- Hand lever at the right end of a router card. It pulls the card into its backplane connectors and pushes it out again.
- Datum: the pivot axis, upright, and the top of the lower lug (z = 0). x points outwards, y into the router.
- Pivot: a 4.9 mm pin between lugs 9 mm apart, which reach forward to y = -7.4. A spring washer, 0.5 when flat, shares that gap.
- Behind it: the lugs' block has a face at y = 7.2 that ends at x = 0.5. Both stops must be on this block.
- Chassis, card seated: a lip at x = 12 with its inner face at y = -4.3, and a flange at y = 7.2.
- Pull 223 N; push the card out by at least 5 mm. At most 70 N by hand, and 100 N must do no harm.
- The handle folds across the card's front. A mirrored lever serves the left end, where modules stick out over the handle, above z = 0.4. The next card begins at z = -7.2.
- 4,000 a year; visible.

The claw reaches 14.2 mm from the pivot and the hand pushes about 72 mm from it, so 223 N needs 223 × 14.2 / 72 = 44 N plus friction.

One claw does both jobs. Closing, its front pulls on the lip. Swung open by 65°, its back stands 6 mm beyond the flange's plane and has pushed the card out. A nose on the hub meets the block's face when closed; the claw's flank meets the end of that face when open.

The hub is 8.3 high, which leaves 0.2 play beside the washer. The arm then steps down to a handle 4 mm thick, from z = -5.8 to -1.8, so that its mirror image passes under the modules. Its neck is the weak section: 100 N at the end gives 100 × 68 / 88 mm³, about 80 MPa, where zinc may bear 130.

This shape suits a zinc die casting with 1° draft, a finished 5 mm bore and nickel plating. Two blind cores thin the hub. The handle has a shallow recess.

CAD program (CadQuery, mm):

```python
"""Right lever. The pivot is the origin in x and y; z = 0 lies 7.2 mm below the top of the lower lug."""

import cadquery as cq

DRAFT = 1
PIN_D = 5
LOWER_LUG = (4.4, 7.2)
UPPER_LUG = (16.2, 18.5)
HUB_Z, HANDLE_Z, RAMP_Y = (LOWER_LUG[1], UPPER_LUG[0] - 0.7), (1.4, 5.4), (-8.5, -17, -22)
LEVER = [(-75.5, -17.2, 1.2), (-71, -31.2, 1.2), (-15.5, -37, 1.5), (2.3, -29.8, 1.2), (3.5, -5, 2), (9, -3.5, 2), (14.2, -4.6, 1.2),
         (14.2, 1.8, 2.5), (11, 4.3, 1.5), (7, 2.3, 1), (3, 5.3, 3), (-2, 5.3, 1), (-3.4, 7.3, 0.5), (-5.8, 7.3, 0.5), (-7.3, 3.5, 2),
         (-7.6, -12, 20), (-9, -23.6, 3), (-67, -18.8, 2), (-69.5, -17.6, 2)]  # x, y, corner radius
LEVER_EDGE, LEVER_RECESS = 0.6, [(-65.3, -21.3), (-63, -28.3), (-13, -33.3), (-13.5, -26.3)]
LEVER_CORES = [(5.6, -0.6), (-2, -5.4)]


def rounded(corners):
    """Outline from corners (x, y, radius)."""
    points = [c[:2] for c in corners]
    outline = cq.Sketch().polygon(points + points[:1])
    for x, y, r in corners:
        if r:
            outline = outline.vertices(cq.NearestToPointSelector((x, y, 0))).fillet(r).reset()
    return outline


LEVER_UNDERSIDE = [(-45, HANDLE_Z[0]), (RAMP_Y[1], HANDLE_Z[0]), (RAMP_Y[0], HUB_Z[0]), (15, HUB_Z[0])]
LEVER_TOP = [(15, HUB_Z[1], 0), (RAMP_Y[0] + 1, HUB_Z[1], 1), (RAMP_Y[0] - 0.5, HUB_Z[1] - 3.5, 2), (RAMP_Y[2], HANDLE_Z[1], 3), (-45, HANDLE_Z[1], 0)]


def lever_casting():
    lever = (
        cq.Workplane("XY", origin=(0, 0, HANDLE_Z[0]))
        .placeSketch(rounded(LEVER))
        .extrude(HUB_Z[1] - HANDLE_Z[0], taper=DRAFT)
    )
    # the arm steps down from the hub to the handle
    side = (
        cq.Workplane("YZ")
        .placeSketch(rounded([(*p, 0) for p in LEVER_UNDERSIDE] + LEVER_TOP))
        .extrude(90, both=True)
    )
    lever = lever.intersect(side)
    lever = lever.cut(
        cq.Workplane("XY", origin=(-50, -20, HANDLE_Z[1])).box(70, 20, 10, centered=(True, True, False))
    )

    # outer rim of the upward faces
    top = [face for face in lever.faces().vals() if face.normalAt().z > 0.25]
    edges = [edge for face in top for edge in face.Edges()]
    rim = [edge for edge in edges if sum(edge.isSame(other) for other in edges) == 1]
    lever = lever.newObject(rim).fillet(LEVER_EDGE)

    recess = (
        cq.Workplane("XY", origin=(0, 0, HANDLE_Z[1]))
        .placeSketch(rounded([(*p, 1.5) for p in LEVER_RECESS]))
        .extrude(-0.7, taper=30)
    )
    lever = lever.cut(recess)
    for at in LEVER_CORES:
        lever = lever.cut(cq.Workplane(obj=cq.Solid.makeCone(1.6, 1.3, 6, pnt=cq.Vector(*at, HUB_Z[0]))))
    return lever


lever = lever_casting().cut(cq.Workplane("XY").circle(PIN_D / 2).extrude(UPPER_LUG[1]))

result = lever
```
